Two M16 bolts come up from below into tapped through holes in a 19 mm steel foot plate. Above that plate is a room that must stay air-tight for life, while the bolts' side gets hosed down. Design the piece that shuts both holes off from the room; we need 200 a year.

Take the point midway between the holes, on the plate's upper face, as datum. The holes lie 27.5 mm either way along the plate. The right bolts end 1.8 mm below the face, but a fitter may put in longer ones that stand out by 8.3 mm. Along the plate, walls stand at 64 and 71 mm. Across it, a 10 mm test port has its near edge at 50 mm on one side, and a wall stands at 45 mm on the other. The piece is welded on before the plate goes into the housing. The test pressure is 0.2 bar.

One block over both holes needs one closed weld, where two caps would need two. At 0.2 bar strength doesn't matter; a sound weld and room for the bolts do.

I saw 100 mm from S355 flat bar, 44.45 x 25.4 mm, and drill two blind pockets. A folded or turned cap would take more work for the same job. Each pocket is 18 mm across, so it clears an M16 thread, and 12 mm deep before the drill's point. A bolt that stands out by 8.3 mm therefore can't touch bottom and push the cover off.

The drill's point ends 17.4 mm deep, which leaves 8 mm of steel above it. Round the pockets at least 13 mm is left on every side, enough for a fillet weld that doesn't burn through. The block stays 14 mm from the nearest wall and 28 mm from the test port.

CAD program (FreeCAD, mm):

```python
"""Bolt cover, drawn upside down: its face at z = 0 lies on the foot plate, and -z points up into the room."""

import math
import FreeCAD as App
import Part
from FreeCAD import Vector

KEEPER_BOLTS = (265, 320)
COVER_BAR, COVER_L, COVER_POCKET = (44.45, 25.4), 100, (18, 12)  # it shuts the keeper bolts' holes off from the sealed room


def run(rise, angle):
    """How far a face that leans by angle moves over that rise."""
    return rise * math.tan(math.radians(angle))


def drilled(d, depth):
    """The room of a blind hole that runs down from z = 0, with the drill's point."""
    down = Vector(0, 0, -1)
    bore = Part.makeCylinder(d / 2, depth, Vector(0, 0, 0), down)
    point = Part.makeCone(d / 2, 0, run(d / 2, 31), Vector(0, 0, -depth), down)
    return bore.fuse(point)


COVER_Y = sum(KEEPER_BOLTS) / 2
COVER_HOLES = [Vector(0, y - COVER_Y, 0) for y in KEEPER_BOLTS]

wide, thick = COVER_BAR
cover = Part.makeBox(wide, COVER_L, thick, Vector(-wide / 2, -COVER_L / 2, -thick))
for place in COVER_HOLES:
    cover = cover.cut(drilled(*COVER_POCKET).translated(place))

result = cover.removeSplitter()
Part.show(result)
```
